Under a robot's soft face, small sliders pull the skin into a smile or a frown. Datum: the skull's surface at the slider's magnet, at rest; x along the pull, z outward, in mm.

- Guide: a slot 4.8 wide in a wall from z = −2.1 to −4.6. Strokes are 6 or 11; the slots are 6 longer than the stroke.
- In front of that wall, a recess 10 wide starts at x = −8.5.
- Magnet: Ø6 × 2, standing 1 deep in a socket of the skin, whose face is at z = 0.5.
- Cord: Ø0.6, held behind the wall under the head of a 2.2 × 4.5 self-tapping screw with a 10 × 0.8 washer.
- Cord pull: 26 N at most, at z = −5.9. The skin pulls back at about z = 1.
- It must not jam.
- 60 a year.

Jamming is the danger. Cord and skin pull 6.9 mm apart, so 26 N tips the slider with 26 × 6.9 = 180 N·mm. I give it a flat tail that reaches 8 mm behind the magnet's centre. Tail and washer's front edge are then 13 mm apart and share the tipping as only 14 N each.

The stem is 6 mm long and 4.4 mm wide. It has 0.4 mm of play across the slot, and the slider has the same through the wall, which sintered surfaces need to run. Nylon slides dry, and printing gives 60 small pieces a year in one batch.

In front, a round pad of 8.4 mm carries the magnet in a pocket 6.2 mm wide and 1 mm deep. Half of the magnet stands out and fills the skin's socket, so its side takes the pull and the magnetic force need only keep the skin on. A 1.7 mm hole right through the stem takes the screw that clamps washer and cord from behind.

CAD program (FreeCAD, mm):

```python
"""Skin anchor. Its magnet stands in a socket of the skin, which also pulls it back. Its stem runs in the slot, and its screw clamps the cord."""

import FreeCAD as App
import Part
from FreeCAD import Vector

Z = Vector(0, 0, 1)
PRINT_PLAY = 0.4
PAD_D = 9
PAD_TOP = 0.5
LAND = -2.1
LAND_BACK = -4.6
STEM = (6, 4.4)
PAD_TAIL = 3.5
SOCKET_DEPTH = 1
MAGNET = (6, 2)


def block(xs, ys, zs):
    return Part.makeBox(max(xs) - min(xs), max(ys) - min(ys), max(zs) - min(zs), Vector(min(xs), min(ys), min(zs)))


def boss(at, way, d, length):
    return Part.makeCylinder(d / 2, length, Vector(*at), way)


def arm(a, b, radius, start, end):
    """A bar with round ends from a to b."""
    a, b = Vector(*a, start), Vector(*b, start)
    along = (b - a).normalize() * radius
    side = Z.cross(along)
    outline = Part.Wire([
        Part.LineSegment(a - side, b - side).toShape(),
        Part.Arc(b - side, b + along, b + side).toShape(),
        Part.LineSegment(b + side, a + side).toShape(),
        Part.Arc(a + side, a - along, a - side).toShape(),
    ])
    return Part.Face(outline).extrude(Z * (end - start))


sole = LAND + PRINT_PLAY / 2
anchor = arm((-PAD_TAIL, 0), (0, 0), PAD_D / 2, sole, sole + 1)
anchor = anchor.fuse(boss((0, 0, sole), Z, PAD_D - 0.6, PAD_TOP - sole)).removeSplitter()
anchor = anchor.fuse(block((-STEM[0] / 2, STEM[0] / 2), (-STEM[1] / 2, STEM[1] / 2), (LAND_BACK - PRINT_PLAY / 2, sole))).removeSplitter()
anchor = anchor.cut(boss((0, 0, PAD_TOP), -Z, MAGNET[0] + 0.2, MAGNET[1] - SOCKET_DEPTH))
anchor = anchor.cut(boss((0, 0, PAD_TOP), -Z, 1.7, 10))

result = anchor
Part.show(result)
```
